A circuit board must stay dry inside a flooded hull towed 0.4 m deep in fresh or brackish water. The board is 54 mm square and 1.6 mm thick, with 11 mm corners and four M2.5 screws on a 41 mm square; three cables enter from above through M8 × 1.25 glands, 11 mm across flats and 19 mm apart. The part's back is screwed to an upright plate with four M3 clearance holes on a 58 mm square, and the hull leaves about 29 mm from that plate for the part, its 3 mm flat lid and the lid's screw heads. The board must be replaceable; 150 a year.

The seal decides the layout. A 2 mm O-ring lies in a groove 1.5 mm deep, squeezed by a quarter, and runs inside the lid's screws so that none of their threads leads into the dry room. Rounding the room's corners at 12 mm swings the groove clear of the M3 holes, and lets the ring lie without a kink.

I mill the box from 6061 and anodise it: one solid piece has no seams to leak. It is 66 mm square and 22 mm high, so with lid and screw heads it takes about 27 mm. The board rests on four corner pads 9 mm up; between them a cross-shaped well goes down to a 2 mm floor and makes room for parts underneath.

The screws for lid and plate share the same four corners, tapped 8 mm from each face, with solid metal left between. The gland holes go through a 5 mm wall, 15 mm above the back, which keeps them below the groove.

CAD program (FreeCAD, mm):

```python
"""Dry box, drawn lying on its back: z = 0 is the face on the plate, z runs toward the lid, and +y is up in the hull."""

import math

import FreeCAD as App
import Part
from FreeCAD import Vector

SEAL_DEPTH = 1.5
SEAL_WIDTH = 2.65
GLAND_THREAD = 8
BOX_SIDE = 66
BOX_H = 22
BOX_CORNER = 4
BOX_ROOM, BOX_ROOM_CORNER, BOX_FLOOR = 56, 12, 2
BOX_LEDGE, BOX_WELL, BOX_WELL_CORNER, BOX_SEAL = 9, 33, 3.5, 61  # the board's pads, the cross between them, the groove's middle
BOX_SCREW, BOARD_SCREW = 29, 20.5  # half pitches
BOX_TAP, BOX_DRILL, BOARD_TAP, BOARD_DRILL = 8, 9, 5.1, 5.8  # depths
BOX_GLANDS = (-19, 0, 19)
BOX_GLAND_Z = 15


def centred_box(length, width, height, z):
    return Part.makeBox(length, width, height, Vector(-length / 2, -width / 2, z))


def round_corners(shape, radius):
    """Fillet all the upright edges."""
    upright = [e for e in shape.Edges if abs(e.tangentAt(e.FirstParameter).z) > 0.9]
    return shape.makeFillet(radius, upright)


def square_pattern(half_pitch, z):
    return [Vector(u * half_pitch, v * half_pitch, z) for u, v in ((1, 1), (-1, 1), (-1, -1), (1, -1))]


def drilled(d, depth, thread=None, thread_depth=0):
    """A blind hole down from z = 0 with the drill's point, tapped where a thread is given."""
    point = d / 2 / math.tan(math.radians(59))
    hole = Part.makeCylinder(d / 2, depth, Vector(0, 0, -depth))
    hole = hole.fuse(Part.makeCone(0, d / 2, point, Vector(0, 0, -depth - point)))
    if thread:
        hole = hole.fuse(Part.makeCylinder(thread / 2, thread_depth, Vector(0, 0, -thread_depth)))
    return hole.removeSplitter()


def box_ring(side, height, z):
    """A square with the same corner centres as the box's room."""
    return round_corners(centred_box(side, side, height, z), BOX_ROOM_CORNER + (side - BOX_ROOM) / 2)


def box_well():
    well = centred_box(BOX_ROOM, BOX_WELL, BOX_LEDGE, BOX_FLOOR)
    well = well.fuse(centred_box(BOX_WELL, BOX_ROOM, BOX_LEDGE, BOX_FLOOR)).removeSplitter()
    return round_corners(well, BOX_WELL_CORNER)


box = round_corners(centred_box(BOX_SIDE, BOX_SIDE, BOX_H, 0), BOX_CORNER)
box = box.cut(box_ring(BOX_ROOM, BOX_H, BOX_LEDGE))
box = box.cut(box_well())

seal = box_ring(BOX_SEAL + SEAL_WIDTH, SEAL_DEPTH, BOX_H - SEAL_DEPTH)
seal = seal.cut(box_ring(BOX_SEAL - SEAL_WIDTH, SEAL_DEPTH, BOX_H - SEAL_DEPTH))
box = box.cut(seal)

screw_hole = drilled(2.5, BOX_DRILL, 3, BOX_TAP)
for at in square_pattern(BOX_SCREW, BOX_H):
    box = box.cut(screw_hole.translated(at))
screw_hole_up = screw_hole.rotated(Vector(0, 0, 0), Vector(1, 0, 0), 180)
for at in square_pattern(BOX_SCREW, 0):
    box = box.cut(screw_hole_up.translated(at))

board_hole = drilled(2.05, BOARD_DRILL, 2.5, BOARD_TAP)
for at in square_pattern(BOARD_SCREW, BOX_LEDGE):
    box = box.cut(board_hole.translated(at))

for x in BOX_GLANDS:
    box = box.cut(Part.makeCylinder(GLAND_THREAD / 2, BOX_SIDE, Vector(x, 0, BOX_GLAND_Z), Vector(0, 1, 0)))

result = box.removeSplitter()
Part.show(result)
```
